- First reduction in a servo, 6.67 : 1 from the motor.
- Driven by a brass pinion: 12 teeth, module 0.3, 20°, profile shift +0.4, axis 13.8 mm away.
- Datum is the wheel's underside, z 0. The brass pinion's teeth span z −1.1 to 1.9; another gear passes over the wheel at z 2.0.
- The wheel is fixed on the end of a steel pinion: 13 teeth, module 0.4, shift +0.4, turned down to 5.1 mm across over z 0 to 1.5, full teeth above.
- Motor stall torque 39 N·mm, so 0.26 N·m passes through the joint; about 2,500 rpm when free.
- Greased, up to 40 °C. 30,000 a year.

The ratio gives 80 teeth. With a shift of −0.4 against the pinion's +0.4, the pair keeps its 13.8 mm centres.

Tooth force is only 39 / 1.8 = 22 N, so a face 1.5 mm wide is enough and stays 0.5 mm under the gear above. The blank is stainless 420, turned and hobbed. It is left soft, since its partner is brass.

A plain press fit on the turned-down teeth would rely on friction alone. The hole is broached to the pinion's own tooth form instead. It is 5.02 mm across the lands, so 0.08 mm tight on the 5.1 mm stub, which centres the wheel. The flanks carry the torque at about 35 MPa. Between the teeth the hole is 4.7 mm, clear of the stub's roots at 4.5 mm.

CAD program (CadQuery, mm):

```python
"""First wheel."""

from math import acos, cos, pi, radians, sin, tan
import cadquery as cq


class Gear:
    def __init__(self, module, teeth, shift, backlash):
        self.module, self.teeth, self.shift, self.backlash = module, teeth, shift, backlash

    pitch_d = property(lambda g: g.module * g.teeth)
    tip_d = property(lambda g: g.pitch_d + 2 * g.module * (1 + g.shift))
    root_d = property(lambda g: g.tip_d - 4.5 * g.module)


PRESSURE_ANGLE, SHIFT = 20, 0.4
STAGES = [(Gear(m, small, SHIFT, play / 2), Gear(m, large, -SHIFT, play / 2))
          for m, small, large, play in ((0.3, 12, 80, 0.06), (0.4, 13, 56, 0.05), (0.6, 10, 36, 0.04), (0.8, 10, 30, 0.04))]
PINION, WHEEL = zip(*STAGES)  # 0: the motor's pinion and the wheel of gear 1 ... 3: the pinion of gear 3 and the output wheel
FACE = (1.5, 2, 3.3, 5.8)  # the wheels' widths
STUB_D = {1: 5.1, 2: 5.9, 3: 8.6}  # each pinion's teeth are turned down to broad lands, which centre the wheel that is pressed on
PILOT_D = {1: 4.7, 2: 5.2, 3: 7.3}  # the wheel's hole before it is broached
STUB_TIGHT = 0.08


def teeth(gear):
    """Involute spur teeth. A pinion has a tooth on +x, a wheel a gap."""
    angle = radians(PRESSURE_ANGLE)
    base, root, tip = gear.pitch_d / 2 * cos(angle), gear.root_d / 2, gear.tip_d / 2
    thickness = gear.module * (pi / 2 + 2 * gear.shift * tan(angle)) - gear.backlash
    involute = lambda a: tan(a) - a
    half = lambda r: thickness / gear.pitch_d + involute(angle) - involute(acos(min(base / r, 1)))
    polar = lambda r, a: (r * cos(a), r * sin(a))
    knee, foot = root + gear.module / 4, pi / gear.teeth - gear.module / 5 / root
    start = max(base, knee)
    flank = [start + (tip - start) * (k / 4) ** 1.5 for k in range(5)]
    pitch = 2 * pi / gear.teeth
    first = pitch / 2 * (gear.shift < 0)

    outline = cq.Workplane("XY").moveTo(*polar(root, first - foot))
    for i in range(gear.teeth):
        middle = first + i * pitch
        rising = [polar(r, middle - half(r)) for r in flank]
        falling = [polar(r, middle + half(r)) for r in reversed(flank)]
        outline = outline.radiusArc(polar(knee, middle - half(knee)), gear.module / 2)
        if start > knee:
            outline = outline.lineTo(*rising[0])
        outline = (
            outline.spline(rising[1:], includeCurrent=True)
            .threePointArc(polar(tip, middle), falling[0])
            .spline(falling[1:], includeCurrent=True)
        )
        if start > knee:
            outline = outline.lineTo(*polar(knee, middle + half(knee)))
        outline = (
            outline.radiusArc(polar(root, middle + foot), gear.module / 2)
            .threePointArc(polar(root, middle + pitch / 2), polar(root, middle + pitch - foot))
        )
    return outline.close()


def broached(n, depth):
    """The toothed hole by which a wheel is pressed onto the stub teeth of pinion n: tight on their ground tips, clear at the root."""
    stub = cq.Workplane("XY").circle((STUB_D[n] - STUB_TIGHT) / 2).extrude(depth)
    pilot = cq.Workplane("XY").circle(PILOT_D[n] / 2).extrude(depth)
    return teeth(PINION[n]).extrude(depth).intersect(stub).union(pilot)


n = 0

wheel = teeth(WHEEL[n]).extrude(FACE[n]).cut(broached(n + 1, FACE[n]))

result = wheel
```
